- Job: carries a sheet floor above a sheet base and fixes its position sideways, so that a carriage on the floor lines up with a lift on the base.
- Base: 2.0 mm sheet with a reamed 6.0 hole. Floor: 1.5 mm sheet with a 6.0 hole on the same axis. The facing sides of the sheets are 35 mm apart.
- From below comes an M4 x 8 screw with a 0.8 washer. From above comes an M4 x 20 screw through a 12 mm bar that lies on the floor.
- Two posts stand 201 mm apart and share a sideways load of 28 N that reverses with the carriage.
- Place: under a wet bay, with salt buffer.
- Quantity: 800 a year.

A plain standoff sets height but leaves the sheets free by the play of their screw holes. This post therefore has a spigot at each end, turned in one piece with the 10 mm body, so that one part gives both height and position.

The spigots are 5.94 across in 6.0 holes: 0.06 mm of play, still easy to assemble. They are 1.8 and 1.3 long, 0.2 less than each sheet, so the screws clamp the sheet against the shoulder and not the spigot's end. A 0.3 chamfer leads them in.

Each end has an M4 thread 10 deep; the screws enter about 7 and 8 mm. The ring left round the thread has 15 mm², so half of the 28 N shears it at 14/15 = 0.9 MPa. Bending counts for more: over the 35 mm between the sheets, 14 N gives at most 490 N mm. Even if the ring took all of that alone, its section modulus of 16 mm³ would keep it to 30 MPa, far below the 200 or so at which the steel yields. Stainless 303 turns well, but its sulphur lets salt buffer pit it, above all where buffer stays in the gap round the upper spigot. Before the post is made, the material must change to stainless 316L, which is slower to turn but stands salt far better.

The model, in build123d:

```python
"""Locating post."""

from build123d import *

UP = (0, 0, 1)
DOWN = (0, 0, -1)
RIGHT = (1, 0, 0)
REAR = (0, 1, 0)
ON = (Align.CENTER, Align.CENTER, Align.MIN)
UNDER = (Align.CENTER, Align.CENTER, Align.MAX)


def at(x, y, z, way=UP, across=None):
    """A place whose z axis points the given way."""
    return Plane((x, y, z), x_dir=across or (REAR if abs(way[0]) > 0.9 else RIGHT), z_dir=way).location


PITCH = {3: 0.5, 4: 0.7, 5: 0.8, 10: 1, 14: 1}  # metric coarse; M10 x 1 for hose fittings, M14 x 1 for drains
BASE_T = 2
SHEET_T = 1.5
POST_H, LOCATOR_D, LOCATOR_SEAT, LOCATOR_PLAY = 35, 10, 6, 0.06  # two posts have a spigot at each end


def bore(d, depth, lead=0):
    """A round hole down from the face, with a lead-in if it takes a fit."""
    Cylinder(d / 2, depth, align=UNDER, mode=Mode.SUBTRACT)
    if lead:
        Cone(d / 2, d / 2 + lead, lead, align=UNDER, mode=Mode.SUBTRACT)


def tapped(d, depth):
    """A blind thread, drilled four pitches deeper."""
    bore(d, depth)
    bore(d - PITCH[d], depth + 4 * PITCH[d])


LOCATOR_SPIGOTS = (BASE_T - 0.2, SHEET_T - 0.2)

with BuildPart() as post:
    Cylinder(LOCATOR_D / 2, POST_H, align=ON)
    for end, length in zip((at(0, 0, 0, DOWN), at(0, 0, POST_H)), LOCATOR_SPIGOTS):
        with Locations(end):
            Cylinder((LOCATOR_SEAT - LOCATOR_PLAY) / 2, length, align=ON)
            with Locations((0, 0, length)):
                tapped(4, 10)
    rims = post.edges().filter_by(GeomType.CIRCLE).filter_by(lambda edge: edge.radius > 2.5).sort_by(Axis.Z)
    chamfer([rims[0], rims[-1]], 0.3)

result = post.part
```
